- A finger presses it to unlock a drive tray; 10 N at most.
- Datum, mm: button's axis x = z = 0; frame's front face y = 0, rearwards positive.
- Cover: opening 10.8 square, front at y = -9. Behind it is a recess 13 x 9.4 whose forward face, at y = -4.2, stops the button at rest. The frame's face at y = 0 stops it when pressed.
- Catch: lies behind the frame's face and must be pushed at least 1.5 towards -x against 1.2 to 2.2 N. Its ramp stands 30 degrees to the stroke and passes through x = -0.77, y = 1.2 at rest. The ramp is one side of a notch, open to the front, with its floor at y = 4.4 and its other side at x = 2.73 at rest.
- Frame: a slot, x = -0.8 to 0.7, 6.2 high and 4.7 deep, can take side force.
- Return spring: 7.3 outside, 6.2 inside, from y = 0 to -7.5 at rest, 1.3 to 3.6 N.
- UL 94 V-0; 200,000 a year.

The button must turn a straight push into a sideways one without jamming. It is a single PC-ABS V0 moulding, parted behind its flange.

A flange 1.2 thick between the two stops gives a stroke of 3.0. A wedge matching the catch's 30-degree ramp then moves the catch 3 x tan 30° = 1.73 mm. The springs ask for 3.6 + 2.2 x 0.58 = 4.9 N at the end of the stroke; friction comes on top.

The catch pushes back sideways. A fin, 1.2 thick and 5.8 high, takes that force in the frame's slot, with 0.1 of play on the loaded side, so the button doesn't tilt in its opening.

Wedge and fin both fit inside the spring, which stands in the hollow button. The walls are 1.2, and the spring bears on the front wall, 1.5 thick. The flange stands out only at left and right, 0.9 beyond the opening on each side. A shallow dimple marks the place for the finger.

CAD program (CadQuery, mm):

```python
"""Button. Its wedge pushes the catch aside and its fin bears the side force in the frame's slot; its spring stands round both.
Its flange stops on the bezel in front and on the frame behind.
The button's axis lies at x = 0, z = 12.5 here; y is as in the brief."""

from math import radians, tan
import cadquery as cq

HEIGHT = 25
MID = HEIGHT / 2
WALL = 1.5
DRAFT = 0.5
PLAY = 0.2
FACE = -9
BUTTON_X, BUTTON, THIN_WALL = -40.5, 10.6, 1.2
STROKE, RAMP = 3, 30
THROW = STROKE * tan(radians(RAMP))  # how far the button moves the catch
DIMPLE = 4.8
DIMPLE_DEPTH = 0.4
FLANGE, WEDGE_X, WEDGE_TIP, WEDGE_T, FIN = (12.6, 9), -43, 1.2, 1.6, (1.2, 5.8)


def prism(width, height, y0, y1):
    """A block that narrows by the draft on its way from y0 to y1."""
    end = cq.Plane(origin=(0, y0, MID), xDir=(1, 0, 0), normal=(0, y1 - y0, 0))
    return cq.Workplane(end).rect(width, height).extrude(abs(y1 - y0), taper=DRAFT)


inner, shoulder = BUTTON / 2 - THIN_WALL, -STROKE - THIN_WALL
left = WEDGE_X - BUTTON_X

wedge = (
    cq.Workplane("XY")
    .polyline([
        (left - PLAY, FACE + THIN_WALL),
        (0, FACE + THIN_WALL),
        (0, WEDGE_TIP),
        (left + THROW, WEDGE_TIP),
        (left, WEDGE_TIP - STROKE),
    ])
    .close()
    .extrude(HEIGHT)
    .intersect(prism(BUTTON, WEDGE_T, FACE, WEDGE_TIP))
)

radius = (DIMPLE**2 / 4 + DIMPLE_DEPTH**2) / (2 * DIMPLE_DEPTH)
dimple = cq.Workplane("XY", origin=(0, FACE + DIMPLE_DEPTH - radius, MID)).sphere(radius)

button = (
    prism(BUTTON, BUTTON, -STROKE, FACE)
    .edges("<Y")
    .chamfer(PLAY)
    .union(prism(*FLANGE, -STROKE, shoulder))
    .cut(prism(2 * inner, 2 * inner, -STROKE, FACE + WALL))
    .union(wedge)
    .union(prism(*FIN, FACE + THIN_WALL, WEDGE_TIP))
    .cut(dimple)
)

result = button
```
